Between the metal back plate of a worn load-carrying frame and the wearer's lower back lies a stack of two soft layers. This is the layer that he feels. Datum: centre of the inner layer's front face.

- Inner layer: 84 mm wide and 108 mm high; this part is bonded to it.
- The wearer's back must stand 25 mm ahead of the datum, which brings his hip joints onto the frame's hip axis.
- The back plate is 116 mm high. Beyond 44 mm from the middle its wings slope forward by 25°; at 70 mm out they are still 13 mm behind the datum, and at their ends, 89 mm out, 5 mm.
- The belt presses it on for 8 hours, over sweaty clothes.
- 100 a year.

The distance to the back is given, so the thickness is one layer of 25 mm EVA sheet, with a fabric face for the sweat. No shaping is needed in depth, and at 100 a year a flat cut piece needs no mould.

The outline is free. The inner layer alone would press on 90 cm², and its edges would be felt. I make this one 140 × 116 mm, or about 159 cm², which touches the back over three quarters more area. The added sides have only air behind them and bear less than the middle, so the pressure falls by less than the area suggests. It is as high as the metal plate, so the upper and lower edges of the plate's flat middle stay covered. Those of the wings are bare further out, but even at their ends they lie 30 mm behind the wearer's back as drawn.

In width it overhangs the inner layer by 28 mm a side. There it passes in front of the roots of the sloping wings with 13 mm to spare, so it can give way at the sides and follow the back's curve. The corners have a 20 mm radius, so that they don't curl or dig in when he bends.

The model, in build123d:

```python
"""Lumbar cushion. y is up and z forward; the origin is at mid-thickness, 12.5 mm ahead of the datum."""

import math
from build123d import *

FOAM = 25


def face_of(edges, z=0):
    face = Face(Wire(edges))
    return (face if face.normal_at().Z > 0 else -face).moved(Pos(0, 0, z))


def outline(corners, z=0):
    """A polygon whose corners (x, y, radius) are rounded."""
    points, ends, arcs = [Vector(*c[:2]) for c in corners], [], []
    for k, p in enumerate(points):
        r = corners[k][2] if len(corners[k]) > 2 else 0
        a, b = (points[k - 1] - p).normalized(), (points[(k + 1) % len(points)] - p).normalized()
        angle = math.radians(a.get_angle(b)) / 2
        ends.append((p + a * (r / math.tan(angle)), p + b * (r / math.tan(angle))))
        arcs.append([Edge.make_three_point_arc(ends[-1][0], p + (a + b).normalized() * (r / math.sin(angle) - r), ends[-1][1])] if r else [])
    edges = []
    for k, (start, _) in enumerate(ends):
        run = (start - ends[k - 1][1]).dot((points[k] - points[k - 1]).normalized())
        assert run > -1e-6, f"no room for the radius at {corners[k]}"
        edges += ([Edge.make_line(ends[k - 1][1], start)] if run > 1e-6 else []) + arcs[k]
    return face_of(edges, z)


def oblong(x0, y0, x1, y1, radius=0, z=0):
    return outline([(x0, y0, radius), (x1, y0, radius), (x1, y1, radius), (x0, y1, radius)], z)


LUMBAR_H = 116


def lumbar_cushion_shape():
    return oblong(-70, -LUMBAR_H / 2, 70, LUMBAR_H / 2, 20)


shape = lumbar_cushion_shape()
thickness = FOAM

with BuildPart() as piece:
    extrude(shape, thickness / 2, both=True)

result = piece.part
```
